A shoulder-blade brace needs a floating plate that spreads about 100 N from a tensioned 1 mm cord into a foam pad beneath it. From the centre of the cord reel, x right and y up, the reel has an M3 screw at the origin and three 2.7 mm pegs at radius 20, the first on x. Six cord guides each have an M4 screw and, 10 mm from it at the stated heading, a 2.7 mm peg: (30, 35) 152°; (-4, 52) -42°; (-46, 13) 114°; (-44, -19) -115°; (0, -54) 53°; (33, -33) -138°. All pegs are 1.8 mm long. Pairs of strands leave over the rim at about 69°, 179° and -54°, bending down towards the ribs. It is worn indoors over clothing, and ten are needed a year.

The plate has to stay flat while the cord pulls its rim down and the foam pushes back. I rout it from 2 mm carbon laminate with fibres in four directions: ten flat pieces need no tool, and the stress is modest. Half the load, 50 N, on a 40 mm lever bends a section at least 110 mm wide: 2,000 / (110 × 2² / 6) = 27 MPa. Flatness is another matter: at about 7,000 MPa, phenolic laminate would bend by 50 × 40³ / (3 × 7,000 × 110 × 2³ / 12) = 2 mm under the same load, as much as it is thick, so the rim would dig in and the middle ease off. Carbon laminate costs more, but at about 45,000 MPa it bends only 0.3 mm.

The outline is a rounded triangle, about 143 × 123 mm, with one corner towards each pair of strands. A 0.6 mm chamfer on the upper rim eases the cord's bend. The carbon dust is drawn off at the cutter, and the cut edges are sanded and sealed with epoxy, so that no fibre frays the cord or pricks the wearer. The M4 screws get 4.5 mm holes and the M3 screw 3.4 mm. Nine 3 mm peg holes stop reel and guides from turning; the 1.8 mm pegs stay within the plate's thickness, clear of the foam.

The part in CadQuery (millimetres):

```python
"""Pressure plate."""

import math
import cadquery as cq

PLATE_T = 2  # carbon laminate, fibres in four directions: phenolic would bend too far
PLATE_CHAMFER = 0.6
PLATE = [(-80, 16, 40), (26, 83, 23), (51, 20, 150), (45, -73, 13), (-7, -66, 100), (-66, -37, 42)]
GUIDES = [(30, 35, 152), (-4, 52, -42), (-46, 13, 114), (-44, -19, -115), (0, -54, 53), (33, -33, -138)]  # screw and heading, in the cord's order
PEG_HOLE_D = 3
GUIDE_PEG_X = 10
COLLAR_PEG_R = 20
COLLAR_PEGS = 3
M3_CLEAR = 3.4
M4_CLEAR = 4.5


def polar(radius, angle):
    return radius * math.cos(math.radians(angle)), radius * math.sin(math.radians(angle))


def rounded(outline):
    """A sketch from its corners (x, y, radius)."""
    corners = [c[:2] for c in outline]
    sketch = cq.Sketch().polygon(corners + corners[:1])
    for x, y, radius in outline:
        if radius:
            sketch = sketch.reset().vertices(cq.selectors.NearestToPointSelector((x, y, 0))).fillet(radius)
    return sketch.reset()


GUIDE_PEG_HOLES = [(x + polar(GUIDE_PEG_X, heading)[0], y + polar(GUIDE_PEG_X, heading)[1]) for x, y, heading in GUIDES]
COLLAR_PEG_HOLES = [polar(COLLAR_PEG_R, 360 * k / COLLAR_PEGS) for k in range(COLLAR_PEGS)]

plate = (
    cq.Workplane("XY")
    .placeSketch(rounded(PLATE))
    .extrude(-PLATE_T)
    .faces(">Z")
    .chamfer(PLATE_CHAMFER)  # the strands bend over this edge
    .faces(">Z")
    .workplane(origin=(0, 0, 0))
    .pushPoints([guide[:2] for guide in GUIDES])
    .hole(M4_CLEAR)
    .pushPoints(GUIDE_PEG_HOLES + COLLAR_PEG_HOLES)
    .hole(PEG_HOLE_D)
    .pushPoints([(0, 0)])
    .hole(M3_CLEAR)
)

result = plate
```
